- Job: the common pivot of two arms that carry the driven wheels of a 50 kg indoor robot.
- Datum: the middle of the shaft's length.
- Two fixed supports, one each side, reach from 80.4 to 100.4 mm. Their bores are reamed to 12 mm, and an M6 set screw in each bears on the shaft.
- Outside each support an arm rocks on plain sintered bronze bushes of 12 mm bore. With their flanges they reach from 100.5 to 132.5 mm.
- The arms must not slide off; each may have 0.2 to 0.6 mm of end play. Washers of 6.4 x 18 x 1.6 mm are at hand.
- Motion: about 14° of rocking, many times an hour.
- Load: half the robot on one wheel, 60 mm outboard of the support's face, bends the shaft there with 15 N m.
- Dry indoor floor, some dust. 100 a year.

Bending sets the strength and the bushes set the surface. C45 bright bar, ground centreless to 11.96 mm, runs in the 12 mm bushes with 0.04 mm of clearance and slips through the reamed supports. Its section modulus is 168 mm³, so 15 N m gives 89 N/mm², well within this steel.

The shaft stays plain from end to end, so grinding takes a single pass and there is no step to weaken it. It is 265.6 mm long, which puts each end 0.3 mm beyond the outer bush flange. With the 0.1 mm at the support, an arm has 0.4 mm of end play once a washer is screwed hard against the end.

Both ends are tapped M6, 13 mm deep. The holes end inside the arm's width, outboard of the support's face, so the section that bends most is solid. Chamfers of 0.8 mm lead the shaft into the bushes.

CAD program (CadQuery, mm):

```python
"""Cross shaft."""

import math
import cadquery as cq

PITCH = {3: 0.5, 4: 0.7, 5: 0.8, 6: 1.0}
PIVOT_D = 12
BUSH_FLANGE = 2
SWING_X = 102.5
SWING_THICK = 28
SHAFT_HALF = SWING_X + SWING_THICK + BUSH_FLANGE + 0.3


def tan(degrees):
    return math.tan(math.radians(degrees))


def tapped_hole(d, depth, thread):
    """The room that a blind tapped hole takes in the shaft's upper end; it runs on at the core size and ends in the drill's point."""
    core = (d - PITCH[d]) / 2
    return (
        cq.Workplane("XZ", origin=(0, 0, SHAFT_HALF))
        .polyline([
            (0, 1),
            (d / 2, 1),
            (d / 2, -thread),
            (core, -thread),
            (core, -depth),
            (0, -depth - core * tan(31)),
        ])
        .close()
        .revolve(360, (0, 0), (0, 1))
    )


CROSS_SHAFT_D, SHAFT_CHAMFER = PIVOT_D - 0.04, 0.8

hole = tapped_hole(6, 17, 13)

shaft = (
    cq.Workplane("XY")
    .cylinder(2 * SHAFT_HALF, CROSS_SHAFT_D / 2)
    .edges("%CIRCLE")
    .chamfer(SHAFT_CHAMFER)
    .cut(hole)
    .cut(hole.mirror("XY"))
)

result = shaft
```
